The upper plate of a delivery robot's base carries the robot's body, about 30 kg with its load, and a laser scanner. Positions are in mm from the midpoint between the drive wheels, x across and y rearward.
1. It rests on posts at (±162, ±122) and suspension guides at (±132, ±35), each with an M6 screw from above; the guides need some adjustment.
2. The body stands on a riser with M6 screws at (±86, 45/100/155), from above, and on two posts at (±124, −125), M6 from below.
3. A push of 50 N on the body acts 690 above the plate.
4. The scanner, 82 × 60 about (0, −150), is taken out downward with its rear plug, 30 long. Its carrier screws on from below, M4, 104 × 44 about the same point.
5. More M4: (±140, −167), (±125, 120), (±88, 212), (±190.5, −126), (±203.5, −126).
6. Cable bushing for a 32 hole at (0, 135).
7. The shell is 474 × 504 inside.
8. 2,000 a year.

The push makes 50 N × 0.69 m = 34.5 N m at the plate. Over the riser's feet, 172 mm apart, that is 200 N a side, shared by three screws that each lie within 85 mm of a post or guide. A flat plate can take this without ribs.

I choose 4 mm aluminium 5052-H32, laser cut. It weighs about 1.9 kg where steel would weigh 5.5, which spares the motors and the battery. Four millimetres also hold nearly six turns of an M4 thread, so the small screws need no nuts. The riser's feet get 8.7 mm holes for M6 clinch nuts pressed in from below.

The guides have 6.6 mm holes for adjustment, the posts 6.2 mm. An 88 × 96 mm hatch lets the scanner through with 3 mm at its sides and front, and 33 mm behind it for the plug. The outline, 456 × 486 mm, clears the shell by 9 mm all round.

The model, in build123d:

```python
"""Deck. x and y are as in the brief; z = 0 is the floor."""

import math
from build123d import *

BASE_PLAN = (240, 255, 300, 178, 900)
PARTING_LEAN = 20  # the front half is cut from an outline that is widest this far behind y = 0, like the shell's
SLOT_FLOOR_SCREWS = [(side * x, y) for side in (-1, 1) for x, y in ((140, -167), (125, 120))]
DECK_Z = (236, 240)
POST_AT = (162, 122)
SLOT_POSTS = [(-124, -125), (124, -125)]
RISER_HALF = 70
RISER_FOOT = 28
RISER_ROWS = (45, 100, 155)
LIDAR_Y = -150
LIDAR_PLATE_HOLES = (104, 44)
LIDAR_HATCH = (88, 96)
LIDAR_HATCH_Y = -135
BRACKET_AT = (197, -140)
BRACKET_PITCH = 13
BRACKET_DROP = 24
PANEL_SCREWS = [(-88, 212), (88, 212)]
GUIDE_X = 132
GUIDE_Y = 35
TAB_HOLE = 14
BUSHING_HOLE = 32
TRUNK_AT = (0, 135)
CLINCH = {4: (5.4, 7.9, 2), 5: (6.4, 8.7, 2), 6: (8.7, 11, 4)}  # hole, body and height of each clinch nut


def corners(x, y, at=(0, 0)):
    return [(at[0] + i * x, at[1] + j * y) for j in (-1, 1) for i in (-1, 1)]


def pattern(pitch, at=(0, 0)):
    return corners(pitch[0] / 2, pitch[1] / 2, at)


def level(z):
    return Plane.XY.offset(z)


def oblong(a, b, front, corner, flank):
    """Eight tangent arcs; the part ahead of y = 0 is the front half of a plan."""
    b += PARTING_LEAN
    side, nose = Vector(a - flank, 0), Vector(0, b - front)
    apart, way = (nose - side).length, (nose - side).normalized()
    along = ((flank - corner) ** 2 - (front - corner) ** 2 + apart**2) / (2 * apart)
    centre = side + way * along + Vector(-way.Y, way.X) * math.sqrt((flank - corner) ** 2 - along**2)
    p, q = (centre + (centre - c).normalized() * corner for c in (side, nose))
    mid = centre + ((p + q) / 2 - centre).normalized() * corner
    at = lambda v, i, j: (v.X * i, v.Y * j + PARTING_LEAN)
    with BuildSketch() as outline:
        with BuildLine():
            for i in (1, -1):
                ThreePointArc(at(p, i, 1), (a * i, PARTING_LEAN), at(p, i, -1))
                ThreePointArc(at(q, 1, i), (0, b * i + PARTING_LEAN), at(q, -1, i))
                for j in (1, -1):
                    ThreePointArc(at(p, i, j), at(mid, i, j), at(q, i, j))
        make_face()
    return outline.sketch


def base_sizes(inset, lead=0):
    return [size - inset + (lead if k == 1 else 0) for k, size in enumerate(BASE_PLAN)]


def plan(sizes):
    with BuildSketch() as outline:
        add(oblong(*sizes))
        split(bisect_by=Plane.XZ)
        mirror(about=Plane.XZ)
    return outline.sketch.faces()[0]


def base_bosses():
    """Where the bosses of the front base shell end on their brackets."""
    return [(side * BRACKET_AT[0], BRACKET_AT[1], DECK_Z[0] - BRACKET_DROP) for side in (-1, 1)]


POSTS = corners(*POST_AT)
GUIDES = [(side * GUIDE_X, y) for side in (1, -1) for y in (-GUIDE_Y, GUIDE_Y)]
RISER_FEET = [(side * (RISER_HALF + RISER_FOOT / 2 + 2), y) for side in (-1, 1) for y in RISER_ROWS]
BRACKETS = [Pos(x, y, DECK_Z[0]) for x, y, _ in base_bosses()]
BRACKET_HOLES = [(k * BRACKET_PITCH / 2, TAB_HOLE) for k in (-1, 1)]


def spots(places, points=((0, 0),)):
    """Where points of a piece lie in plan at each of its places."""
    return [tuple((place * Pos(*p)).position)[:2] for place in places for p in points]


def holes(table):
    """A sketch of circles from {diameter: centres}. Diameters of 3, 4, 5 and 6 are tapped."""
    with BuildSketch() as circles:
        for d, centres in table.items():
            with Locations(centres):
                Circle(d / 2)
    return circles.sketch


with BuildPart() as deck:
    with BuildSketch(level(DECK_Z[0])):
        add(plan(base_sizes(12)))
        with Locations((0, LIDAR_HATCH_Y)):  # the lidar comes out downward
            RectangleRounded(*LIDAR_HATCH, 5, mode=Mode.SUBTRACT)
        add(holes({
            CLINCH[6][0]: RISER_FEET,
            6.6: GUIDES,
            6.2: POSTS + SLOT_POSTS,
            4: SLOT_FLOOR_SCREWS + PANEL_SCREWS + spots(BRACKETS, BRACKET_HOLES) + pattern(LIDAR_PLATE_HOLES, (0, LIDAR_Y)),
            BUSHING_HOLE: [TRUNK_AT],
        }), mode=Mode.SUBTRACT)
    extrude(amount=DECK_Z[1] - DECK_Z[0])

result = deck.part
```
